This is the outer half-shell of the first pole in a two-pole 63 A breaker: it is loaded with the mechanism lying open, then closed by the next shell, on an 18 mm pole pitch, 60,000 a year. From the middle of the foot (x to the supply end, y up), it must seat a 2 mm pivot pin at (5, 48), toggle hubs of 5.6 mm at (-9, 60.5), terminal cages 11.8 mm wide with M5 screws (heads 9.5) at x ±33.5 and tongues at y 26.5, an arc chute 13 mm long centred on (-7, 16.5), and 2.9 mm screws at (±19.7, 60.5); the foot fits 35 mm rail. Cables of 25 mm² enter at both ends, a sensing lead of 0.5 mm² leaves through the seam into the rail recess at x 7, live copper at the supply end reaches x 27.7 near the foot, arcs of 3 kA must vent at the load end, and no finger may reach live parts.

Arc heat and live parts call for a flame-retardant plastic that stays stiff when hot: PA6 with 30% glass, V0. All pockets open toward the seam, so parts drop in from one side and the mould draws the same way. Most walls are 1.5 mm.

Cables enter through a flared mouth that narrows to 8.4 x 6.7 mm once the next shell is on. Each screw's head is caught under a 6.2 mm hole, so it can be driven but not lost or touched.

Hollow rivets close the shell at (-18, 10.5) and (32, 10.5). The second lies only 2.8 mm from live copper, so a spigot 5 mm wide and 4 long surrounds it and crosses the seam. A lap above the rail recess closes the seam there too, save for a 1.4 mm notch that lets the sensing lead out. A rib 1.35 mm thick stands between the trip magnet's yoke and the moving contact. Ribs hold the chute and contacts, and a 3 mm high vent opens at the load end.

CAD program (FreeCAD, mm):

```python
"""Case."""

import FreeCAD as App
import Part
from FreeCAD import Vector
from math import acos, atan2, cos, degrees, radians, sin, tan

DRAFT = 0.5
RAIL_W = 35
RAIL_H = 5
FIELD = 0.25
SWING = 68
SENSE_X = 7
SENSE_NOTCH = 1.4
POLE = 18
END, SHOULDER, NOSE, NOSE_TOP, FOOT, KNEE = 39.5, 42.5, 22.5, 64.5, 37, 14.7
TERMINAL = 33.5
RIVETS, PLATE_SCREWS = [(-18, 10.5), (32, 10.5)], [(-19.7, 60.5), (19.7, 60.5)]
RIVET_D = 3
SCREW_BOSS = 5.4
SLEEVE_D, SLEEVE_L, SLEEVE_BOSS = 5, 4, 7  # spigot across the seam, between the supply tongue and its rivet
TOGGLE = Vector(-9, 60.5, 0)
FLOOR, LOW, PAD = 7.5, 4.7, 6.1  # inside of the shell, tops of its ribs
COPPER = 1.5
TONGUE_Y = 26.45
TONGUE_W = 7.5
CAGE_T = 1.5
CAGE_Y = (18.25, 28.05)
COIL_X = -6.4
WIRE = 3.2
YOKE_T = 1
YOKE_Y = 49.8
TIP = (1, 4, 5)
CHUTE_X = -7
CHUTE_L = 13
BIMETAL = (1.5, 43, 6)
BIMETAL_X = 20
LOOP_W = 5.4
ADJUST_Y = 14.3
PIVOT_L, BOSS_Z = 14, 5.2
PIVOT = Vector(5, 48, 0)  # pin of rocker, contact and latch; the next sizes count from it, as the contacts touch
EYE = Vector(1.1, 7.4, 0)
LUG = 8
ROCKER_Z = (-3.1, -1.1)
CRANK = 5.5
CRANK_OFF = 42
LINK = 11.4
RESET = 9  # in the last degrees toward off the link lifts the pawl over the latch
RETURN_END = Vector(14.4, 53.3, -5.3)  # the return spring's seat in the shell


def polar(radius, angle):
    return Vector(radius * cos(radians(angle)), radius * sin(radians(angle)), 0)


def heading(vector):
    return degrees(atan2(vector.y, vector.x))


def turned(point, angle):
    return App.Rotation(Vector(0, 0, 1), angle).multVec(Vector(*point))


def knee(a, reach_a, b, reach_b):
    """The point at these distances from a and b, on the left of the way from a to b."""
    span = (b - a).Length
    return a + polar(reach_a, heading(b - a) + degrees(acos((reach_a**2 + span**2 - reach_b**2) / (2 * reach_a * span))))


def crank_pin(throw):
    return TOGGLE + polar(CRANK, CRANK_OFF - throw)


def rocker_turn(throw):
    """The latched rocker's angle from the touch of the contacts, with the toggle thrown so far from off."""
    return heading(knee(crank_pin(throw), LINK, PIVOT, EYE.Length) - PIVOT) - heading(EYE)


def on_rocker(point):
    return PIVOT + turned(point, OPEN)


OPEN = rocker_turn(RESET)
TONGUE_X = BIMETAL_X + BIMETAL[0] / 2 + COPPER / 2
LOOP_X = TONGUE_X + LOOP_W
FIXED_X = COIL_X + WIRE / 2  # back of the fixed contact
FACE_X = FIXED_X + COPPER + TIP[0]  # where the contacts meet


def rect(x0, x1, y0, y1, z0, z1, draft=DRAFT):
    """A block whose sides lean in by the draft from z0 to z1."""
    return outline([(x0, y0), (x1, y0), (x1, y1), (x0, y1)], z0, z1, draft)


def box(x0, x1, y0, y1, z0, z1):
    return Part.makeBox(abs(x1 - x0), y1 - y0, z1 - z0, Vector(min(x0, x1), y0, z0))


def discs(d, z0, z1, *centres, draft=DRAFT):
    """Round bosses whose sides lean in by the draft from z0 to z1."""
    height = abs(z1 - z0)
    end = d / 2 - height * tan(radians(draft))
    return [Part.makeCone(d / 2, end, height, Vector(*c) + Vector(0, 0, z0), Vector(0, 0, z1 - z0)) for c in centres]


def rods(d, z0, z1, *centres):
    return [Part.makeCylinder(d / 2, z1 - z0, Vector(*c) + Vector(0, 0, z0)) for c in centres]


def outline(points, z0, z1, draft=DRAFT):
    """A prism on the polygon through the points, whichever way round they run.

    Its sides lean in by the draft from z0 to z1.
    """
    points = [Vector(*p) for p in points]
    area = sum(a.cross(b).z for a, b in zip(points, points[1:] + points[:1]))
    if area < 0:
        points.reverse()
    inset = abs(z1 - z0) * tan(radians(draft))
    moved = []
    for a, b, c in zip(points[-1:] + points[:-1], points, points[1:] + points[:1]):
        u, v = (b - a).normalize(), (c - b).normalize()
        w = u + v
        moved.append(b + Vector(-w.y, w.x, 0) * (inset / (1 + u.dot(v))))
    wires = [Part.makePolygon([p + Vector(0, 0, z) for p in ring + ring[:1]]) for ring, z in ((points, z0), (moved, z1))]
    return Part.makeLoft(wires, True, True)


def half_pole(outside=True):
    """The outer shape of half a pole, from its middle toward -z."""
    rail = RAIL_W / 2 + 0.2  # DIN foot: recess 35.4, a fixed hook and a sprung catch
    z0, z1 = (0, -POLE / 2) if outside else (-POLE / 2, 0)
    body = outline([(-FOOT, 0), (-19.8, 0), (-rail, 3.3), (-rail, RAIL_H), (rail, RAIL_H), (rail, 3.2), (15.7, 3.2), (15.7, 1.8), (17.5, 0),
                    (FOOT, 0), (END, KNEE), (END, SHOULDER), (NOSE, SHOULDER), (NOSE, NOSE_TOP), (-NOSE, NOSE_TOP),
                    (-NOSE, SHOULDER), (-END, SHOULDER), (-END, KNEE)], z0, z1)
    return body.multiFuse(discs(17.6, z0, z1, TOGGLE))


outside = True
lap = True

wall, sill, lintel = POLE / 2 - FLOOR, CAGE_Y[0] + CAGE_T / 2, TONGUE_Y - COPPER / 2
barrier = FACE_X + 0.05, FACE_X + 1.4, 44.4, YOKE_Y + 1.3  # between yoke and moving contact
end, shoulder, nose, top = END - wall, SHOULDER - wall, NOSE - wall, NOSE_TOP - wall
cavity = outline([(-35.8, 1.2), (-20.6, 1.2), (-19, 3.7), (-19, 6.3), (19, 6.3), (19, 1.2), (35.8, 1.2), (end, KNEE), (end, shoulder),
                  (nose, shoulder), (nose, top), (-nose, top), (-nose, shoulder), (-end, shoulder), (-end, KNEE)], 0, -FLOOR)
cavity = cavity.multiFuse(discs(15, 0, -FLOOR, TOGGLE))
shell = half_pole(outside).cut(cavity)

ribs, openings = [], []
for x in (-1, 1):  # terminal chambers
    ribs.append(rect(x * 27.7, x * 29.1, sill - 2.9, shoulder + 0.5, -FLOOR, 0))
    ribs.append(rect(x * 27.7, x * (end + 0.5), sill - 3.1, sill - CAGE_T - 0.05, -FLOOR, 0))
ribs += discs(5.6, -FLOOR, 0, RIVETS[0])
ribs += discs(SLEEVE_BOSS, -FLOOR, 0, RIVETS[1])
ribs += discs(SCREW_BOSS, -FLOOR, 0, *PLATE_SCREWS)
for x, y in PLATE_SCREWS:
    ribs.append(rect(x - 2.6, x + 2.6, y, top + 0.5, -FLOOR, 0))
ribs += [
    rect(FIXED_X - 1.4, FIXED_X - 0.05, 27.8, 31, -FLOOR, 0),  # backs the fixed contact
    rect(LOOP_X - 2.2, LOOP_X - 0.8, 18, 23, -FLOOR, 0),  # hold the supply tongue
    rect(LOOP_X + 0.8, LOOP_X + 3.4, 8.5, 12, -FLOOR, 0),
    rect(-37, -35, 3.55, 8.5, -FLOOR, 0),  # channel of the rail catch
    rect(-37, -18, 7.3, 8.5, -FLOOR, 0),
    rect(-18.95, -16.5, 5.8, 9, -FLOOR, 0),
    outline([(-20.15, 8.04), (-19.4, 8.27), (-19.77, 8.96)], -7, 0),  # blunts the notch between the channel and the rivet's boss
    box(-15, -7, YOKE_Y + YOKE_T / 2 + 0.05, YOKE_Y + 1.8, -FLOOR, -LOW),  # yoke
    box(*barrier, -FLOOR, -LOW),
]
ribs += rods(5, -FLOOR, -BOSS_Z, PIVOT)
ribs += rods(8, -FLOOR, -PAD, *RIVETS)
ribs.append(box(-12, -10, 46, YOKE_Y + 1, -FLOOR, -PAD))
for x in (-1, 1):  # guides of the cages, stops of the arc chute
    ribs.append(box(x * TERMINAL - 1, x * TERMINAL + 1, 19.5, shoulder + 0.5, -FLOOR, -PAD))
    ribs.append(box(CHUTE_X + x * (CHUTE_L / 2 + 0.1), CHUTE_X + x * (CHUTE_L / 2 + 1.3), 12, 23, -FLOOR, -PAD))
ribs.append(box(CHUTE_X - 4, CHUTE_X + 4, 24.9, 27, -FLOOR, -PAD))
ribs.append(box(CHUTE_X - 4, CHUTE_X + 4, 6, 8.1, -FLOOR, -PAD))
if lap:  # the half that is loaded overlaps the seam above the rail and at the rivets
    ribs += discs(SLEEVE_D, 0, SLEEVE_L, RIVETS[1])
    ribs.append(rect(-17, LOOP_X, 5.8, 7.25, -FLOOR, 0))
    ribs.append(rect(-17, -14.05, 5.8, 14.5, -FLOOR, 0))
    ribs.append(box(-14.95, LOOP_X - 0.3, 6.4, 7.18, 0, 3))
    ribs.append(box(-14.95, -14.12, 6.4, 14.4, 0, 3))
    ribs.append(rect(*barrier, -LOW, LOW - 0.2))
    x, y, _ = RETURN_END  # channel of the return spring
    ribs.append(outline([(x - 5.8, y - 3.6), (x + 1.4, y - 3.6), (x + 1.4, y + 3.4), (x - 5.8, y + 3.4),
                         (x - 5.8, y + 2.2), (x, y + 2.2), (x, y - 2.4), (x - 5.8, y - 2.4)], -FLOOR, ROCKER_Z[0] - 0.2))
    low, high = [on_rocker((LUG + 1.8, y)) for y in (-11.5, -9.5)]  # open stop of the rocker
    ribs.append(outline([low, high, (nose + 0.5, high.y), (nose + 0.5, low.y)], -FLOOR, ROCKER_Z[0] - 0.2))
else:
    openings += discs(SLEEVE_D + 0.2, 0, -SLEEVE_L - 0.3, RIVETS[1])
shell = shell.multiFuse(ribs).removeSplitter()

# Openings: cable mouths, tongues, screws, toggle, catch, vent and sensing wire
for x in (-1, 1):
    mouth = rect(-5.4, 5.4, sill - 1.2, lintel + 1.2, 0, 1.2, 45)
    openings.append(mouth.rotated(Vector(0, 0, 0), Vector(0, 1, 0), -x * 90).translated(Vector(x * END, 0, 0)))
    openings.append(box(x * (end - 0.05), x * END, sill, lintel, -4.2, 1))
    openings.append(box(x * 27, x * 29.2, TONGUE_Y - 0.8, TONGUE_Y + 0.8, -TONGUE_W / 2 - 0.1, 1))
    # the screw's head lies captive under the shoulder, out of a finger's reach
    openings.append(Part.makeCylinder(9.8 / 2, 4, Vector(x * TERMINAL, shoulder - 4, 0), Vector(0, 1, 0)))
    openings.append(Part.makeCylinder(3.1, 3.4, Vector(x * TERMINAL, SHOULDER - 1.7, 0), Vector(0, 1, 0)))
openings.append(box(LOOP_X, 29.2, lintel - 1.2, lintel, -TONGUE_W / 2 - 0.1, 1))
openings.append(Part.makeCylinder(0.9, 20, Vector(END - 10, ADJUST_Y, 0), Vector(1, 0, 0)))  # for the key of the adjusting screw
openings += [
    outline([TOGGLE + turned((x, y, 0), -x / 2 * SWING / 2) for x, y in ((-2, 12), (-2, 0), (2, 0), (2, 12))], -LOW, 0, -DRAFT),
    rect(-END, -35, 1.2, 3.55, -LOW, 0, -DRAFT),
    rect(-21, -15, 1.2, 3.55, -LOW, 0, -DRAFT),
    rect(-END, -36, 9, 12, -LOW, 0, -DRAFT),
    box(SENSE_X - SENSE_NOTCH / 2, SENSE_X + SENSE_NOTCH / 2, 4, 8, -SENSE_NOTCH / 2, 4),
]
openings += rods(5.7, -POLE, 0, TOGGLE)
openings += discs(RIVET_D + 0.1, -POLE / 2, SLEEVE_L, *RIVETS, draft=-DRAFT)
# the end plate's screws run through all three shells and tie the nose
openings += discs(2.4 if outside else 3.1, -POLE / 2, SLEEVE_L, *PLATE_SCREWS, draft=-DRAFT)
openings += rods(2.05, -PIVOT_L / 2 - 0.1, 0, PIVOT)
if outside:
    openings += rods(5.6, -POLE / 2, -POLE / 2 + 1.7, *RIVETS)
    # field of the label, blind plug, notch in the foot
    label = box(2.5 - 26 / 2, 2.5 + 26 / 2, 32 - 47 / 2, 32 + 47 / 2, -POLE / 2, -POLE / 2 + FIELD)
    openings.append(label.makeFillet(2, [e for e in label.Edges if e.BoundBox.ZLength > FIELD / 2]))
    openings += rods(6.5, -POLE / 2, -POLE / 2 + FIELD, (-15.5, 53))
    openings += rods(4.4, -POLE / 2, -8.3, (32, -0.7))
    openings.append(box(-16.4, -14.6, 50.8, 55.2, -POLE / 2, -8.3))

result = shell.cut(openings).removeSplitter()
Part.show(result)
```
